- Shields the terminals at one end of a DIN-rail energy meter from fingers, takes 1 mm seal wire, never comes loose.
- Datum: centre of the case back; x towards the wires, y across, z forward (mm).
- Hinge: 2 mm holes, x 24.7, z 47.8, in ears, inner faces y ±34.4; notches from ±28.5. Ear pads 0.4 high, x 25.3–27.1, to z 45.7, catch it open.
- Shut: on the deck, z 37, to x 49.9, y ±35.9; hood to z 48.1, cabinet plate at z 52.
- Open: about 90°, against the nose at x 22. A 3.5 blade reaches small screws at x 29.6, within 2.5 of y 0 and ±15; their wires leave endways.
- Seal posts, 7 x 2.5, x 36.6, y ±32.8, to z 49.8; nibs at y ±34.7, z 45.9 hold it shut. Wire crosses at z 47.8, rises at y ±28.5.
- 100,000 yearly, 55 °C.

Nothing may come loose, so hinge pins, catch and seal bridge are all moulded into the cover. Flame-retardant polycarbonate insulates and is tough enough for the springing arms, and 100,000 a year suits injection moulding. The parting steps up to the pins' axis, so they need no slides.

- The 1.5 mm roof lies 2 mm behind the cabinet plate and 0.4 mm over the hood.
- Each pin reaches 1.1 mm into its ear. A 1.4 mm slit lets the side wall spring in that far.
- A stiff second arm meets the notch's inner wall after 0.15 mm, so a sideways shift of the whole cover cannot pull the pins out. A side wall pressed in 1.1 mm beside the hinge still frees its pin, and the cover can then come loose. With the cover open, about 12 N does it (a polycarbonate wall 13 mm high and 1.5 mm thick, held by the roof only from x 40.5), which is a finger's push, so the part as drawn misses its need. Once the cover is fitted, a polycarbonate key must be glued into each slit from x 27.9 to 32.7, flush with the roof, so that the wall can no longer spring in. The force that then frees a pin is to be tested, with the cover open and shut.
- A toe by each pin overlaps its pad by 0.3 mm and holds the cover open.
- Three ways in the end wall, 9.3 mm high, pass the small wires when shut and their screwdriver when open.
- The seal wire loops round a roof bridge only 1.45 mm wide. Its strength is to be tested.

The part in CadQuery (millimetres):

```python
"""Terminal cover."""

from math import radians, tan
import cadquery as cq

END = 50
SIDE = 36
SEAM, DECK, SHOULDER = 30.5, 37, 50
SHOULDER_X = 27.2
THIN = 1.5
EDGE = 0.5
DRAFT, RIB_DRAFT = 0.75, 0.5
LIP_PLAY = 0.15
PLAY = 0.2
PITCH = 15
LANES = [-PITCH, 0, PITCH]  # between the poles
COVER_X, PIVOT_X, PIVOT_Z, PIVOT_D = 27.8, 24.7, 47.8, 2
EAR_T = 1.4
HINGE_Y = 33
HINGE_R = 1.6
PIN_IN = 1.1
FLEX = 1.4
GUIDE_Y = 28.5
TOE = (1.9, 2.6)
SEAL_X, SEAL_W, SEAL_H = 36.6, 2, 4.7
EYE_Y = 32.8
EYE_L = 7
EYE_T = 2.5
SEAL_HOLE = (27.5, 29.5)  # the seal wire passes the eye and the cover's bridge, and comes up here
WIRE_WAY = (12, 9.3)  # for the small wires and, with the cover open, their screwdriver
BOTH = (-1, 1)


def about(middle, size):
    return middle - size / 2, middle + size / 2


def both(half):
    return -half, half


def side(sign, *sizes):
    return [sign * size for size in sizes]


def lean(height):
    """How far a case wall leans in over this height."""
    return height * tan(radians(DRAFT))


def block(x, y, z, draft=RIB_DRAFT, r=0):
    """A block that spans x and y at z[0] and narrows by its draft towards z[1]."""
    plane = cq.Plane((sum(x) / 2, sum(y) / 2, z[0]), (1, 0, 0), (0, 0, z[1] - z[0]))
    size = abs(x[1] - x[0]), abs(y[1] - y[0])
    plan = cq.Workplane(plane)
    if r:
        plan = plan.placeSketch(cq.Sketch().rect(*size).vertices().fillet(r))
    else:
        plan = plan.rect(*size)
    return plan.extrude(abs(z[1] - z[0]), taper=draft)


def cover_hollow():
    end, half = END - lean(DECK - SEAM), SIDE - lean(DECK - SEAM)
    hollow = block((0, end - THIN), both(half - THIN), (DECK, SHOULDER - THIN), draft=DRAFT, r=1)
    for y in LANES:
        hollow = hollow.union(
            block((end - 4, END + 1), about(y, WIRE_WAY[0]), (DECK, DECK + WIRE_WAY[1]), draft=5)
        )
    return hollow.union(block((-1, COVER_X + 0.1), both(SIDE + 1), (DECK, SHOULDER)))


arm = SIDE - lean(PIVOT_Z - SEAM) - EAR_T - 0.1
cover = (
    block((0, END - lean(DECK - SEAM)), both(SIDE - lean(DECK - SEAM)), (DECK, SHOULDER), draft=DRAFT, r=1)
    .faces(">Z")
    .edges()
    .fillet(EDGE)
    .cut(cover_hollow())
)
for sy in BOTH:
    # A stiff arm that takes side loads against the notch's wall, and a springy one with its toe and pivot pin
    for y, thick in ((GUIDE_Y + LIP_PLAY, THIN), (HINGE_Y, arm - HINGE_Y)):
        cover = cover.union(
            cq.Workplane("XZ", origin=(PIVOT_X, sy * y, PIVOT_Z))
            .moveTo(0, -HINGE_R)
            .lineTo(7, -HINGE_R)
            .lineTo(7, HINGE_R)
            .lineTo(0, HINGE_R)
            .threePointArc((-HINGE_R, 0), (0, -HINGE_R))
            .close()
            .extrude(-sy * thick)
        )
    toe = [(-TOE[0], 0), (-TOE[0], -TOE[1]), (1 - TOE[0], -TOE[1]), (0.4, -HINGE_R), (0.4, 0)]
    cover = cover.union(
        cq.Workplane("XZ", origin=(PIVOT_X, sy * HINGE_Y, PIVOT_Z))
        .polyline(toe)
        .close()
        .extrude(-sy * (arm - HINGE_Y))
    )
    pin = (
        cq.Workplane("XZ", origin=(PIVOT_X, sy * arm, PIVOT_Z))
        .circle(PIVOT_D / 2 - 0.1)
        .extrude(-sy * (PIN_IN + 0.1))
        .faces("<Y" if sy < 0 else ">Y")
        .edges()
        .chamfer(0.25)
    )
    cover = cover.union(pin)

    # Cross slot for the seal eye; the wire's loop takes in the bridge between it and the hole
    seal, roof = about(SEAL_X, SEAL_W), (SHOULDER, SHOULDER - THIN)
    cover = (
        cover.cut(block(seal, side(sy, EYE_Y, END), (SHOULDER, SHOULDER - SEAL_H)))
        .cut(block(about(SEAL_X, EYE_L + 0.8), about(sy * (EYE_Y - PLAY), EYE_T + 0.8), roof, draft=0))
        .cut(block(seal, side(sy, SEAL_HOLE[0], EYE_Y), (SHOULDER, SHOULDER - PLAY), draft=0))
        .cut(block(seal, side(sy, *SEAL_HOLE), roof, draft=0))
    )

    # Slit that lets the side wall spring in with its arm
    cover = cover.cut(block((SHOULDER_X, SEAL_X), side(sy, HINGE_Y - FLEX, HINGE_Y), roof, draft=0))

result = cover
```
